The retainer shuts a valve's hand-drive nut and its bearings into their housing, and gives the wheel's lock something to catch.

Datum: the housing's mounting face; angles from the grease point at the side, anticlockwise as seen from the wheel.
- Housing nose: 52.2 mm diameter, 11 mm long; four M6 threads, 15 mm deep, on 76 mm, the first at 45°; a 4 mm drain at the bottom, 6 mm out.
- Bearings and nut flange: 52 mm diameter, from 11 to 24 mm, where the outer bearing must be stopped.
- Nut sleeve: 34.95 mm, turning, with an O-ring from 28 to 30 mm.
- Wheel hub: back face at 33 mm.
- Lock pin: 5.96 mm, 24.5 mm from the axis at 186°, its tip at 28.5 mm; side load 600 N.
- Outward thrust 7.6 kN.
- Grease must reach the bearings through an M6 nipple without dismantling.
- Hosed-down rooms; 3,000 a year.

The shape is a stepped cup that needs a few true bores, so it is cast in A356 in a gravity die, bored, drilled and powder coated. Bores and threads are masked for the coat, as 0.06 mm a side would close the front bore onto the nut.

A 52.3 mm bore slides over the housing's nose and centres everything. It ends at 24 mm in a shoulder that stops the outer bearing. The wall behind is 8 mm thick, and 7.6 kN shears it at only 7,600 / (π × 52.3 × 8) = 5.8 MPa. The four M6 screws carry 1.9 kN each, with their heads sunk 6.5 mm into the 13 mm flange.

The front bore, 35.04 mm, guides the nut and is the sealing face for its O-ring. The front ends at 32 mm, 1 mm short of the wheel.

The lock's hole is 6.5 mm wide and 5 mm deep, so the pin enters 3.5 mm and leaves 3 mm of metal over the bearings. A pad on the boss gives the nipple its thread, and a 4 mm hole continues the housing's drain.

The nipple's axis is only 6.5 mm in front of the flange, which reaches out past the nipple's head. A common 15 mm grease coupler needs 7.5 mm, so it would foul a plain flange by 1 mm. The flange's front therefore has a relief at the nipple, 20 mm wide and 3 mm deep, from 36 mm off the axis out to the rim. It is cast in, and leaves the coupler 2 mm of room.

CAD program (FreeCAD, mm):

```python
"""Retainer. Z runs outward from the housing's mounting face, +X points to the grease nipple and -Y to the floor; DOWN in the code is -Z, toward the housing.

HOUSING_X and the other places along the axis count from the middle of the valve's actuator.
Grease goes in at the bearings; water, spent grease and air that leaks from the actuator into the housing leave by the drain at the bottom.
"""

import math
import FreeCAD as App
import Part
from FreeCAD import Vector

DOWN = Vector(0, 0, -1)
MINUS_X = Vector(-1, 0, 0)
PLUS_Y = Vector(0, 1, 0)
HOUSING_X, RETAINER_X, BOSS_X, RETAINER_R, BOSS_R, RETAINER_PCD = 173, 186, 205, 45.5, 30, 76
NOSE_X = 184
NOSE_D = 52.2
DRAIN_X, DRAIN_D, NIPPLE_X, NIPPLE_R = 179, 4, 192.5, 34
NUT_D = 35
NUT_FLANGE = 5
RACE_T = 1
CAGE_T = 2
WHEEL_TURN = 6
LOCK_R = 24.5
RELIEF_R, RELIEF_W, RELIEF_DEPTH = 36, 20, 3  # in the flange's front, for a 15 mm grease coupler


def turned(profile):
    """Revolves corners (radius, height), or (radius, height, rounding) where they are rounded, about Z."""
    points = [Vector(c[0], 0, c[1]) for c in profile]
    solid = Part.Face(Part.makePolygon(points + points[:1])).revolve(Vector(0, 0, 0), Vector(0, 0, 1), 360)
    for r, z, rounding in (c for c in profile if len(c) == 3):
        rim = [e for e in solid.Edges if isinstance(e.Curve, Part.Circle)
               and abs(e.Curve.Radius - r) < 1e-4 and abs(e.Curve.Center.z - z) < 1e-4]
        solid = solid.makeFillet(rounding, rim)
    return solid


def polar(radius, angle):
    return radius * math.cos(math.radians(angle)), radius * math.sin(math.radians(angle))


def on_circle(pcd, start=45):
    return [polar(pcd / 2, start + 90 * k) for k in range(4)]


def hole(at, along, d, depth):
    """The cutter for a hole; threads are cut at the major diameter."""
    return Part.makeCylinder(d / 2, depth, Vector(*at), along)


def rounded_rectangle(centre, length, width, radius):
    u, v = length / 2 - radius, width / 2 - radius
    corners = [(u, v, 0), (-u, v, 90), (-u, -v, 180), (u, -v, 270)]
    arcs = [Part.makeCircle(radius, centre + Vector(x, y, 0), Vector(0, 0, 1), a, a + 90) for x, y, a in corners]
    edges = []
    for arc, following in zip(arcs, arcs[1:] + arcs[:1]):
        edges += [arc, Part.makeLine(arc.Vertexes[-1].Point, following.Vertexes[0].Point)]
    return Part.Wire(edges)


THRUST_T = CAGE_T + 2 * RACE_T
NUT_X = NOSE_X + THRUST_T
RETAINER_T, RETAINER_L, BEARING_ROOM = (x - HOUSING_X for x in (RETAINER_X, BOSS_X, NUT_X + NUT_FLANGE + THRUST_T))
RETAINER_OUTSIDE = [(RETAINER_R + 0.5, 0), (RETAINER_R, RETAINER_T, 1.5), (BOSS_R + 0.6, RETAINER_T, 1.5), (BOSS_R, RETAINER_L, 1)]
RETAINER_BORE = [(NOSE_D / 2 + 0.05, 0), (NOSE_D / 2 + 0.05, BEARING_ROOM), (NUT_D / 2 + 0.4, BEARING_ROOM), (NUT_D / 2 + 0.02, BEARING_ROOM + 1), (NUT_D / 2 + 0.02, RETAINER_L)]
HEAD_SEAT = 6.5
RETAINER_HOLES = [hole((u, v, RETAINER_T), DOWN, 6.6, RETAINER_T + 1) for u, v in on_circle(RETAINER_PCD)]
RETAINER_SEATS = [hole((u, v, RETAINER_T), DOWN, 11, HEAD_SEAT) for u, v in on_circle(RETAINER_PCD)]
LOCK_HOLE = hole((*polar(LOCK_R, 180 + WHEEL_TURN), RETAINER_L), DOWN, 6.5, 5)
NIPPLE_Z = NIPPLE_X - HOUSING_X
RETAINER_PORTS = [hole((NIPPLE_R, 0, NIPPLE_Z), MINUS_X, 6, 10), hole((0, -RETAINER_R - 0.5, DRAIN_X - HOUSING_X), PLUS_Y, DRAIN_D, RETAINER_R - NOSE_D / 2 + 2)]


def nipple_pad():
    height = NIPPLE_Z + 7.5 - RETAINER_T
    draft = height * math.tan(math.radians(1.5))
    centre = Vector(NIPPLE_R - 3.2, 0, NIPPLE_Z + 6.5)
    top = rounded_rectangle(centre, 6, 13, 1.5)
    bottom = rounded_rectangle(centre + DOWN * height, 6 + 2 * draft, 13 + 2 * draft, 1.5 + draft)
    return Part.makeLoft([bottom, top], True, True)


def coupler_relief():
    """The cutter for the grease coupler's relief, which runs out through the rim and widens outward with the die's draft."""
    height = RELIEF_DEPTH + 1
    draft = height * math.tan(math.radians(1.5))
    length = RETAINER_R + 5 - RELIEF_R
    centre = Vector(RELIEF_R + length / 2, 0, RETAINER_T - RELIEF_DEPTH)
    bottom = rounded_rectangle(centre, length, RELIEF_W, 1.5)
    top = rounded_rectangle(centre - DOWN * height, length + 2 * draft, RELIEF_W + 2 * draft, 1.5 + draft)
    return Part.makeLoft([bottom, top], True, True)


retainer = turned(RETAINER_OUTSIDE + RETAINER_BORE[::-1])
retainer = retainer.fuse(nipple_pad()).removeSplitter()
retainer = retainer.cut([*RETAINER_HOLES, *RETAINER_SEATS, LOCK_HOLE, *RETAINER_PORTS, coupler_relief()])

result = retainer.removeSplitter()
Part.show(result)
```
